A steel cable duct joins a robot's base to its connection box. Each end needs a seal, so we use 200 a year.

At both joints the window is 100 × 140 mm. Its corners are 20 mm in the duct's flange and in the sheet, and 12 mm in the iron. Ten M8 screws stand round it. From the window's centre they lie at 62 mm to each side, at heights of ±28.3 and ±85, with one more on the centreline at ±85. The duct's end flange is 151.6 × 211.6 mm. One joint faces milled iron, the other painted sheet 3 mm thick.

Coolant mist and splashes with some oil reach the outside, and IP65 is wanted. Cables pass through the window, so nothing may stand into it. The joints are opened only for major repairs.

Oil in the mist rules out plain natural rubber; NBR stands it. The faces are flat and the screws close together, so a flat gasket is enough and no groove is needed.

It is 2 mm thick and is drawn down to 1.6. That squeeze takes up the paint and a slight bow of the thin sheet between screws.

The outline is 152 × 198 mm, and the inner edge follows the flange's window exactly, so no rubber hangs in the way of the cables. The 9 mm holes keep 7.5 mm of rubber towards the window at the sides and 9.5 mm towards the outer edge. This leaves an unbroken band on both sides of every screw.

At a few hundred a year a cutting die isn't needed. The laser cuts outline, window and holes from sheet in one go, and the same piece fits both ends.

The model, in OpenSCAD:

```openscad
// Duct gasket.

$fn = 96;

CLEAR = 9;  // for M8 screws
DUCT_WINDOW = [100, 140];
WINDOW_CORNER = 20;
DUCT_SCREWS = [62, 85];  // from the centre to the outer rows
GASKET = 2;
DUCT_GASKET = [152, 198];
GASKET_CORNER = 5;
DUCT_GAPS = [2, 3];  // gaps between the screws, across and up

// Evenly spaced points round a rectangle.
function border(x, y, gaps) = [
    for (i = [0 : gaps[0]], k = [0 : gaps[1]])
        if (i == 0 || i == gaps[0] || k == 0 || k == gaps[1])
            [x * (2 * i / gaps[0] - 1), y * (2 * k / gaps[1] - 1)]
];

module rounded_rectangle(size, radius) {
    offset(r = radius)
        square([size[0] - 2 * radius, size[1] - 2 * radius], center = true);
}

module duct_gasket() {
    linear_extrude(height = GASKET)
        difference() {
            rounded_rectangle(DUCT_GASKET, GASKET_CORNER);
            rounded_rectangle(DUCT_WINDOW, WINDOW_CORNER);

            // duct screws
            for (p = border(DUCT_SCREWS[0], DUCT_SCREWS[1], DUCT_GAPS))
                translate(p)
                    circle(d = CLEAR);
        }
}

duct_gasket();
```
